This is the curved wall round the elbow motor. It holds three safety pads by their magnets, 60 walls a year.

It stands on the rear face of a flat steel plate. The pads' feet need an outside surface of 226 mm radius from 152° to 334°, anticlockwise from forward as seen from the plate's front, then a straight run of about 240 mm that continues the curve. Distances from the plate:

- Two curved pads, centred at 197° and 288°, each have 6 mm pegs at 31.5 and 234.5.
- The flat pad has one peg 65 mm along the straight at 235.7, and one at 175 mm along at 30.3.
- A sheet wing crosses at 271.

Inside, posts reach out to 205 mm radius. The load is the pads and a person's touch. People handle its edges when changing pads.

The pads hold by magnets, so the wall is steel: one strip of 3 mm S355, about 0.95 m long when flat. It is laser-cut with its holes and then rolled to a single radius, with the last 240 mm left straight. One radius needs one roller setting and no joint.

The strip is 266 mm wide, which carries the pads' full width and stops 5 mm short of the wing. Its inside radius of 223 mm clears the posts by 18 mm.

Six 6.6 mm holes, two for each pad, take the 6 mm pegs. The magnets only pull. The pegs stop the pads from sliding, and the 0.6 mm of play absorbs the error in the spacing of a pad's pegs. Rolling leaves the holes' spacing alone: each curved pad's pair lies straight across the strip, and the flat pad's pair lies in the straight run. A radius rolled 1 mm out instead leaves gaps of about 0.2 mm under some of the magnets.

The outline is brushed to a 0.4 mm radius for the hands that change pads. Brushing alone would leave the strip's two corners away from the plate square, and a hand could catch on them, so they are rounded to 8 mm in the laser cut. The strip is welded to its plate before coating, so the coat covers the seam too.

CAD program (CadQuery, mm):

```python
"""Motor guard rim, drawn from the elbow's axis with x forward and z up.

The plate's rear face is at y = 63, and the wall runs from there toward +y. The curve's centre is at x = 6, z = -14.
"""

import math
import cadquery as cq


def sin(degrees):
    return math.sin(math.radians(degrees))


def cos(degrees):
    return math.cos(math.radians(degrees))


def polar(radius, *angles):
    return [(radius * cos(a), radius * sin(a)) for a in angles]


EDGE_BREAK = 0.4
SHEET = 3
U_REDUCER_LENGTH = 120
MOTOR_BEHIND = 30  # from a main reducer's back to its motor's face
ELBOW_FACE = -90
BOSS_BACK = ELBOW_FACE + U_REDUCER_LENGTH + MOTOR_BEHIND
PEG_HOLE = 6.6
PEG_BESIDE = 10.5
RIM_CENTRE, RIM_R, RIM_FROM, RIM_TO, RIM_TAIL, RIM_W = (6, -14), 226, 152, 334, 240, 260
DEPTH = RIM_W + 6


def rim_line(radius):
    """Round the elbow motor, and straight on up to the chin."""
    start, middle, end = polar(radius, RIM_FROM, (RIM_FROM + RIM_TO) / 2, RIM_TO)
    tip = (end[0] - RIM_TAIL * sin(RIM_TO), end[1] + RIM_TAIL * cos(RIM_TO))
    return start, middle, end, tip


def peg_hole(angle, along, y):
    """A hole square to the wall, at an angle round the curve and a distance along its tangent."""
    x = RIM_CENTRE[0] + RIM_R * cos(angle) - along * sin(angle)
    z = RIM_CENTRE[1] + RIM_R * sin(angle) + along * cos(angle)
    plane = cq.Plane(origin=(x, y, z), xDir=(0, 1, 0), normal=(cos(angle), 0, sin(angle)))
    return cq.Workplane(plane).workplane(offset=-SHEET - 1).circle(PEG_HOLE / 2).extrude(SHEET + 2)


start, middle, end, tip = rim_line(RIM_R)
inner_start, inner_middle, inner_end, inner_tip = rim_line(RIM_R - SHEET)

rim = (
    cq.Workplane("XZ", origin=(RIM_CENTRE[0], BOSS_BACK + SHEET, RIM_CENTRE[1]))
    .moveTo(*start)
    .threePointArc(middle, end)
    .lineTo(*tip)
    .lineTo(*inner_tip)
    .lineTo(*inner_end)
    .threePointArc(inner_middle, inner_start)
    .close()
    .extrude(-DEPTH)
)

# the two corners away from the plate, where a hand could catch
rim = rim.faces(">Y").edges().filter(lambda e: e.Length() < SHEET + 0.1).fillet(8)

# the outlines of both skins, without the edges across the sheet and the lines where the curve meets the tail
rim = (
    rim.edges()
    .filter(lambda e: e.Length() > SHEET + 0.1 and abs(e.Length() - DEPTH) > 0.1)
    .fillet(EDGE_BREAK)
)

# each peg stands beside a pad's foot, on the side of the opposite foot
rim_middle = BOSS_BACK + 6 + RIM_W / 2
beside = 112 - PEG_BESIDE
inward = 1 - PEG_BESIDE / math.hypot(60, 112)
pegs = [(angle, 0, rim_middle + y) for angle in (197, 288) for y in (-beside, beside)]
pegs += [(RIM_TO, RIM_TAIL / 2 - side * 60 * inward, rim_middle + side * 112 * inward) for side in (-1, 1)]
for peg in pegs:
    rim = rim.cut(peg_hole(*peg))

result = rim
```
